Front housing for a small spray pump, 16 L/min, up to 2 bar, with pesticides and fertiliser in it. Yearly need is 40,000.

Depths are from the joint face toward the inlet, on the pump's axis. The impeller is 33 mm across and fills depths 3 to 13.5. The rear housing enters with a 33.55 mm spigot, 2.5 mm deep, which carries an O-ring of 1.5 mm cord. A shoulder of 35.9 mm behind the ring is 0.8 mm deep. Four 2.9 mm screws pass through on a radius of 21.8 mm, at 45°, into the parts behind.

The inlet enters a bore of 16.1 mm, whose mouth is at depth 24, by up to 12 mm. An O-ring 15 × 2.5 seals round it there. A union nut with a 16.4 mm hole slides over the inlet and shuts that ring in; it takes up depths 21 to 24 round the inlet. The outlet leaves sideways at depth 9 into a clamped hose with a 9 mm bore. The pump must come apart for cleaning without cutting the seals.

PP-GF30 stands the chemicals and holds its shape under the screws. At 2 bar the wall round the seal, 2.5 mm thick, bears 0.2 × 18 / 2.5 = 1.4 MPa. The flat wall at the inlet end, as thick and 35.2 mm across, bends, and bears up to 0.75 × 0.2 × (17.6 / 2.5)² = 7.4 MPa. PP-GF30 breaks at some 70 MPa, so strength is no issue.

The chamber is round, 35.6 mm across, and flattened on the outlet side to 17.2 mm from the axis. There the impeller passes with 0.7 mm of room, against 1.3 mm elsewhere, which turns the flow into the outlet.

The O-ring runs in a 36 mm bore and is squeezed by nearly a fifth. On its spigot it measures about 36.5 mm, so a square edge would shave it. The bore therefore opens at 20° over the first millimetre, to 36.7 mm, with rounded edges. The shoulder then pushes the ring past this lead-in.

The inlet is a 16 mm spigot with a 12 mm bore, reaching 10 mm into its seat. A square end would be 15.7 mm across, while its O-ring is 15 mm inside, so the edge could cut the ring when the pump is put back. The end therefore tapers at 20° over its last 2 mm, to 14.3 mm, with rounded edges. The outlet is a barbed nipple with a 7.2 mm bore. The mould opens along the pump's axis, and the nipple's bore needs one slide.

The part in build123d (millimetres):

```python
"""Volute. z is the pump's axis; the outlet points along y. The joint face is at z = 58 and the inlet points to -z, so a depth is 58 - z."""

from math import cos, radians, sin, tan
from build123d import *

DRAFT = 1
CLEAR = {3: 3.4, 4: 4.5, 5: 5.5, 6: 6.6, 8: 9, 10: 11}
AFT = (0, 1, 0)
FACE = Plane(origin=(0, 0, 0), x_dir=(0, 0, 1), z_dir=(0, 1, 0))   # sketch in z, x; depth along y


def polar(r, angle, x=0, y=0):
    return x + r * cos(radians(angle)), y + r * sin(radians(angle))


def around(r, count, start=0):
    return [polar(r, start + 360 * k / count) for k in range(count)]


def disc(d, x=0, y=0):
    return Face(Wire.make_circle(d / 2, Plane((x, y, 0))))


def discs(d, points):
    return [disc(d, *p) for p in points]


def poly(points, r=0):
    face = Face(Wire.make_polygon([Vector(*p) for p in points]))
    return face.fillet_2d(r, face.vertices()) if r else face


def rect(x0, x1, y0, y1, r=0):
    return poly([(x0, y0), (x1, y0), (x1, y1), (x0, y1)], r)


def prism(face, z0, z1, draft=DRAFT, on=Plane.XY):
    """The sketch from z0 to z1, narrowing toward z1."""
    run = on.z_dir * (z1 - z0)
    solid = Solid.extrude(on * face.moved(Pos(0, 0, z0)), run)
    walls = [f for f in solid.faces() if abs(f.normal_at().dot(on.z_dir)) < 0.5]
    return solid.draft(walls, Plane(on.origin + on.z_dir * z0, z_dir=run), draft) if draft else solid


def pad(faces, z0, z1, draft=DRAFT, on=Plane.XY, mode=Mode.ADD):
    add([prism(f, z0, z1, draft, on) for f in (faces if isinstance(faces, list) else [faces])], mode=mode)


def pocket(faces, z0, z1, draft=DRAFT, on=Plane.XY):
    pad(faces, z0, z1, draft, on, Mode.SUBTRACT)


def spun(profile, on=Plane.XY):
    """A profile of (radius, height) turned about the plane's normal."""
    return Solid.revolve(poly([(r, 0, z) for r, z in profile]), 360, Axis.Z).moved(on.location)


def turn(profile, on=Plane.XY, mode=Mode.ADD):
    add(spun(profile, on), mode=mode)


SPIGOT_D = 16
SPIGOT_LEAD = 2                     # the inlet's end tapers, so that it passes its O-ring uncut
VOLUTE_X = 49
VOLUTE_FACE = 58
CUTWATER = 17.2
SEAL_BORE = 36
SEAL_LEAD = 1
SEAL_LEAD_ANGLE = 20
PUMP_SCREWS = around(21.8, 4, 45)

mouth = SEAL_BORE + 2 * SEAL_LEAD * tan(radians(SEAL_LEAD_ANGLE))
neck = SPIGOT_D / 2 - (17 - SPIGOT_LEAD) * tan(radians(0.5))
tip = neck - SPIGOT_LEAD * tan(radians(SEAL_LEAD_ANGLE))
with BuildPart() as volute:
    for z in (41, VOLUTE_FACE):
        pad(disc(41.4), VOLUTE_X, z)
    pad(discs(8, PUMP_SCREWS), VOLUTE_X, VOLUTE_FACE)
    turn([(0, 24), (tip, 24), (neck, 24 + SPIGOT_LEAD), (SPIGOT_D / 2, 41), (0, 41)])
    ends = volute.edges().filter_by(GeomType.CIRCLE).group_by(Axis.Z)
    fillet(ends[0] + ends[1], 0.3)
    turn([(0, 17), (6, 17), (6, 26), (4.7, 26), (4.7, 33), (5.2, 33), (4.6, 39), (0, 39)], Plane((0, 0, VOLUTE_X), z_dir=AFT))
    pocket(disc(mouth), VOLUTE_FACE, VOLUTE_FACE - SEAL_LEAD, SEAL_LEAD_ANGLE)
    pocket(disc(SEAL_BORE), VOLUTE_FACE - SEAL_LEAD, 54.5)
    rims = volute.edges().filter_by(GeomType.CIRCLE).filter_by(lambda e: abs(e.radius - SEAL_BORE / 2) < SEAL_LEAD).group_by(Axis.Z)
    fillet(rims[-1] + rims[-2], 0.3)
    pocket((disc(35.6) & rect(-20, 20, -20, CUTWATER)).face(), 54.5, 43.5)
    pocket(disc(12), 43.5, 24, 0.5)
    pocket(disc(7.2, VOLUTE_X, 0), 39, 15, 0.5, FACE)
    pocket(discs(CLEAR[3], PUMP_SCREWS), VOLUTE_FACE, VOLUTE_X, 0.6)
    pocket(discs(6, PUMP_SCREWS), 40, VOLUTE_X)

result = volute.part
```
